This is the backbone of a router table's fence. Datum: cutter axis, working face, worktop.
- Two 18 mm thick, 64 mm high faces slide in front on M6 bolts at ±110, ±240 and ±370 mm, 33 mm up. Bars of 6 x 5 mm behind the outfeed face set it 0.5 to 2 mm forward.
- A guard hangs on M6 T-bolts 78 mm up; a stop slides along the top, its T-bolt 22 mm back. Bolt heads are 13.5 mm wide and 3 mm thick.
- Dust port: M6 screws at ±63 mm, 33 mm up, behind.
- End clamps: M6 countersunk screws from below at ±415 mm, 80 mm back.
- Fine adjusters: M6 studs pointing back at ±389 mm, 15 mm up.
- Scale: 904 x 12 x 0.8 mm, glued into the top, its middle 8.5 mm back.
- Spare bars: an M5 thumb screw from above at -305 mm, 62 mm back, holds both on the sole.

Cutters reach 90 mm across, with the fence up to 10 mm forward. Mid-length push is 150 N; it should bend less than 0.5 mm. 1,500 a year.

Slots along the whole length suit an extrusion: 6063-T6, sawn to 910 mm, machined and anodised. It is an L with an 8 mm web behind the faces and a 6 mm sole reaching 105 mm back. The deep sole resists the push. With I about 1.25 million mm⁴, 150 N over 830 mm bends the full section 0.02 mm; the cutout adds to that, so it needs a test.

A hollow head on the web holds the front and top T-slots, 8.4 mm at the mouth and 14 mm inside. Grooves 4.2 mm deep behind the faces let the bars stand out 0.8 mm, or 1.8 mm on edge. Two shallow grooves on the sole store them.

The cutout is 96 mm wide, 74 mm deep and 45 mm high. A 90 mm cutter needs 55 mm of depth with the fence 10 mm forward. A 21 mm lip at the rear takes the adjuster studs.

CAD program (FreeCAD, mm):

```python
"""Fence."""

import FreeCAD as App
import Part
from FreeCAD import Vector

CLEAR = {3: 3.4, 4: 4.5, 5: 5.5, 6: 6.6, 8: 9}  # clearance holes
SUNK = 2.24  # a countersunk head, in screw diameters
EDGE = 0.5  # corners of extrusions
SIDES = (-1, 1)
TABLE_W = 800
T_MOUTH, T_LIP, T_WIDE, T_ROOM = 8.4, 2.5, 14, 4.5
SIDE_X = TABLE_W / 2 + 1
SIDE_SLOT = 14
LOCK_X = SIDE_X + SIDE_SLOT
FENCE_L, FENCE_H, HEAD_LOW, HEAD_FRONT, HEAD_BACK, TOP_SLOT_Y = 910, 90, 66, 1, 34, 22
FRONT_SLOT_Z = (HEAD_LOW + FENCE_H) / 2
FACE_T = 18
FACE_Z = 33
FACE_BOLTS = (110, 240, 370)
WEB_BACK, SOLE_BACK, SOLE_T, LIP_T, LIP_H = 26, 105, 6, 5, 21
CUTOUT_W, CUTOUT_H, CUTOUT_BACK, CUTOUT_R = 96, 45, 74, 11  # clears the largest cutter, also with the fence drawn forward
SHIM_W = 6
SHIM_T = 5
SHIM_ZS, SHIM_GROOVE = (13, 53), 4.2  # in these grooves the bars set the outfeed face 0.8 forward, or on edge 1.8
STORE_AT = (-305, 62)
STORE_PITCH = 13
STORE_DEEP = 1.2
STORE_YS = [STORE_AT[1] + s * STORE_PITCH / 2 for s in SIDES]
TAPE_W = 12
TAPE_T = 0.8
TAPE_Y = 8.5
LOCK_Y = 80
SINK = 0.2  # the heads of the end clamps' screws lie just inside the sole
PORT_SCREW_X = 63
STUD_X = 26
STUD_Z = 15
FACE_HOLES = [(s * x, FACE_Z) for s in SIDES for x in FACE_BOLTS]
PORT_HOLES = [(s * PORT_SCREW_X, FACE_Z) for s in SIDES]
STUD_HOLES = [(s * (LOCK_X - STUD_X), STUD_Z) for s in SIDES]
LOCK_HOLES = [(s * LOCK_X, LOCK_Y) for s in SIDES]


def panel(y0, z0, y1, z1):
    return Part.makeBox(FENCE_L, y1 - y0, z1 - z0, Vector(-FENCE_L / 2, y0, z0))


def t_slot(at, turn=0):
    points = [
        (-T_MOUTH / 2, 0),
        (T_MOUTH / 2, 0),
        (T_MOUTH / 2, -T_LIP),
        (T_WIDE / 2, -T_LIP),
        (T_WIDE / 2, -T_LIP - T_ROOM),
        (-T_WIDE / 2, -T_LIP - T_ROOM),
        (-T_WIDE / 2, -T_LIP),
        (-T_MOUTH / 2, -T_LIP),
    ]
    outline = Part.makePolygon([Vector(0, y, z) for y, z in points + points[:1]])
    slot = Part.Face(outline).extrude(Vector(FENCE_L, 0, 0))
    slot.rotate(Vector(0, 0, 0), Vector(1, 0, 0), turn)
    slot.translate(Vector(-FENCE_L / 2, *at))
    return slot


def fence_extrusion():
    bar = panel(HEAD_FRONT, HEAD_LOW, HEAD_BACK, FENCE_H).multiFuse([
        panel(FACE_T, 0, WEB_BACK, HEAD_LOW),
        panel(FACE_T, 0, SOLE_BACK, SOLE_T),
        panel(SOLE_BACK - LIP_T, 0, SOLE_BACK, LIP_H),
    ])
    bar = bar.cut(t_slot((HEAD_FRONT, FRONT_SLOT_Z), 90))
    bar = bar.cut(t_slot((TOP_SLOT_Y, FENCE_H)))
    bar = bar.cut(panel(HEAD_FRONT + T_LIP + T_ROOM + 3.5, HEAD_LOW + 4, HEAD_BACK - 3.5, FENCE_H - T_LIP - T_ROOM - 3.5))
    for z in SHIM_ZS:
        bar = bar.cut(panel(FACE_T, z - SHIM_W / 2 - 0.2, FACE_T + SHIM_GROOVE, z + SHIM_W / 2 + 0.2))
    for y in STORE_YS:
        bar = bar.cut(panel(y - SHIM_T / 2 - 0.2, SOLE_T - STORE_DEEP, y + SHIM_T / 2 + 0.2, SOLE_T))
    bar = bar.removeSplitter()
    bar = bar.makeFillet(EDGE, [e for e in bar.Edges if e.BoundBox.XLength > 1])
    return bar.cut(panel(TAPE_Y - TAPE_W / 2 - 0.2, FENCE_H - TAPE_T - 0.1, TAPE_Y + TAPE_W / 2 + 0.2, FENCE_H))


cutout = Part.makeBox(CUTOUT_W, 2 * CUTOUT_BACK, CUTOUT_H, Vector(-CUTOUT_W / 2, -CUTOUT_BACK, 0))
cutout = cutout.makeFillet(CUTOUT_R, [e for e in cutout.Edges if e.BoundBox.ZLength > 1])
store_hole = Part.makeCylinder(2.5, CUTOUT_H, Vector(*STORE_AT, 0))

fence = fence_extrusion().cut(cutout).cut(store_hole)
head_r = (SUNK * 6 + 2 * SINK) / 2
for x, y in LOCK_HOLES:
    fence = fence.cut(Part.makeCylinder(CLEAR[6] / 2, SOLE_T, Vector(x, y, 0)))
    fence = fence.cut(Part.makeCone(head_r, 0, head_r, Vector(x, y, 0)))
for places, d, y, deep in ((FACE_HOLES, CLEAR[6], WEB_BACK, WEB_BACK), (PORT_HOLES, 6, WEB_BACK, WEB_BACK), (STUD_HOLES, CLEAR[6], SOLE_BACK, LIP_T)):
    for x, z in places:
        fence = fence.cut(Part.makeCylinder(d / 2, deep, Vector(x, y, z), Vector(0, -1, 0)))

result = fence.removeSplitter()
Part.show(result)
```
